- Pads the upper arm inside the open cuff of an elbow-driven prosthetic arm.
- Datum: elbow axis; x toward the shoulder, z toward the front of the arm.
- Upper arm: 90 mm across.
- Cuff: bore of 48 mm radius about z = -11, open at the front above z = 11.5. Its shoulder end is at x = 203.
- A foam gusset behind the elbow is sewn to the lower end. Its seam passes x = 43 at z = -59 and x = 50 at z = -35.
- Two 20 mm straps, at x = 72 and 172, pull across the open front.
- The crook of the elbow must stay free as the arm bends to 90°.
- Worn on the skin or over a shirt, with sweat.
- 12 a year, each for one wearer.

Between a 48 mm bore and a 45 mm arm there is room for 3 mm, so the liner is one panel of 3 mm neoprene foam. It is cut flat and rolled into the cuff, which needs no tool.

It lines the bore from rim to rim. On one side it runs on past the rim over the front of the arm. On the other it leaves the cuff at the rim, runs straight for 12 mm and then curves over the front at 40 mm radius, so the straps press on foam and not on skin. About 31 mm stays open between the two edges, which lets the straps close it on a thinner arm.

The shoulder end stops at x = 196, inside the cuff. The lower end follows the gusset's seam behind the arm. Above the cuff's rim it is raked back by 38°, to about x = 50 at the front, and leaves the crook of the elbow free.

CAD program (CadQuery, mm):

```python
"""Cuff liner."""

import math
import cadquery as cq

ELBOW_X, ELBOW_Z, ELBOW_ANGLE = 280, -6, 66
LINER_R, LINER_Z, LINER_T = 43, -7.5, 3
CUFF_R = 52
CUFF_WALL = 4
CUFF_Z = -11
CUFF_RIM = 11.5
FLAP_NEAR, FLAP_FLAT, FLAP_R, FLAP_ARC, FLAP_FROM, FLAP_RAKE, LINER_TOP = 42, 12, 40, 80, 52, 38, 196
GUSSET_FROM, GUSSET_TOP = 33, 26  # the gusset's sides are level at the top


def sin(degrees):
    return math.sin(math.radians(degrees))


def cos(degrees):
    return math.cos(math.radians(degrees))


def tan(degrees):
    return math.tan(math.radians(degrees))


def tilted(x, z, angle):
    """A frame on the limb's centre plane, with its x axis raised by an angle."""
    return cq.Plane(origin=(x, 0, z), xDir=(cos(angle), 0, sin(angle)), normal=(-sin(angle), 0, cos(angle)))


def steps(start, end, count):
    return [start + (end - start) * k / count for k in range(count + 1)]


def blend(a, b, radius):
    """The lesser of two values, with a fillet where they come within radius of each other."""
    return min(a, b) - max(radius - abs(a - b), 0) ** 3 / (6 * radius**2) * 1.5


CUFF = tilted(ELBOW_X, ELBOW_Z, ELBOW_ANGLE)
CUFF_LINER_R = CUFF_R - CUFF_WALL
GUSSET_START = tilted(ELBOW_X - GUSSET_FROM, LINER_Z, ELBOW_ANGLE / 2)
GUSSET_L = (CUFF.toLocalCoords(GUSSET_START.origin).z - (CUFF_Z - CUFF_LINER_R + LINER_R)) / sin(ELBOW_ANGLE / 2)
GUSSET_END = CUFF.toLocalCoords(GUSSET_START.toWorldCoords((GUSSET_L, 0, 0)))
MITRE = tan(ELBOW_ANGLE / 4)


def cuff_liner_ends(z):
    """Its lower end follows the gusset, and is raked back above the cuff's rim."""
    level = (GUSSET_TOP - ELBOW_Z - z * cos(ELBOW_ANGLE)) / sin(ELBOW_ANGLE)
    rim = (GUSSET_TOP - ELBOW_Z - CUFF_RIM * cos(ELBOW_ANGLE)) / sin(ELBOW_ANGLE)
    along_gusset = blend(GUSSET_END.x + (z - GUSSET_END.z) * MITRE, level + 2, 4)
    return -blend(-along_gusset, -blend(rim + (z - CUFF_RIM) * tan(FLAP_RAKE), FLAP_FROM, 8), 10), LINER_TOP


def liner_plan():
    """The panel's way round the limb, as its starting angle from the back and its (radius, angle) or (None, length) parts."""
    rim = 90 + math.degrees(math.asin((CUFF_RIM - CUFF_Z) / CUFF_LINER_R))
    return -90 - FLAP_NEAR, [(CUFF_LINER_R, 90 + FLAP_NEAR + rim), (None, FLAP_FLAT), (FLAP_R, FLAP_ARC)]


def outward(angle):
    return cq.Vector(0, sin(angle), -cos(angle))


def liner_stations():
    """For each part of the panel, lines across it: middle of the foam, way out of it, x from and x to."""
    angle, parts = liner_plan()
    point, out = cq.Vector(0, 0, CUFF_Z) + outward(angle) * (parts[0][0] - LINER_T / 2), []
    for radius, size in parts:
        lines = []
        for s in steps(0, size, math.ceil(size / 3)):
            if radius:
                normal = outward(angle + s)
                middle = point + (normal - outward(angle)) * (radius - LINER_T / 2)
            else:
                normal = outward(angle)
                middle = point + cq.Vector(0, cos(angle), sin(angle)) * s
            lines.append((middle, normal, cuff_liner_ends(middle.z)))
        point, angle = middle, angle + (size if radius else 0)
        out.append(lines)
    return out


def section(middle, normal, ends):
    corners = [(0, -1), (0, 1), (1, 1), (1, -1)]
    return cq.Wire.makePolygon(
        [middle + normal * (side * LINER_T / 2) + cq.Vector(ends[end], 0, 0) for end, side in corners],
        close=True,
    )


near, flat, flap = [cq.Solid.makeLoft([section(*line) for line in lines]) for lines in liner_stations()]

result = cq.Workplane(obj=near).union(cq.Workplane(obj=flat)).union(cq.Workplane(obj=flap))
```
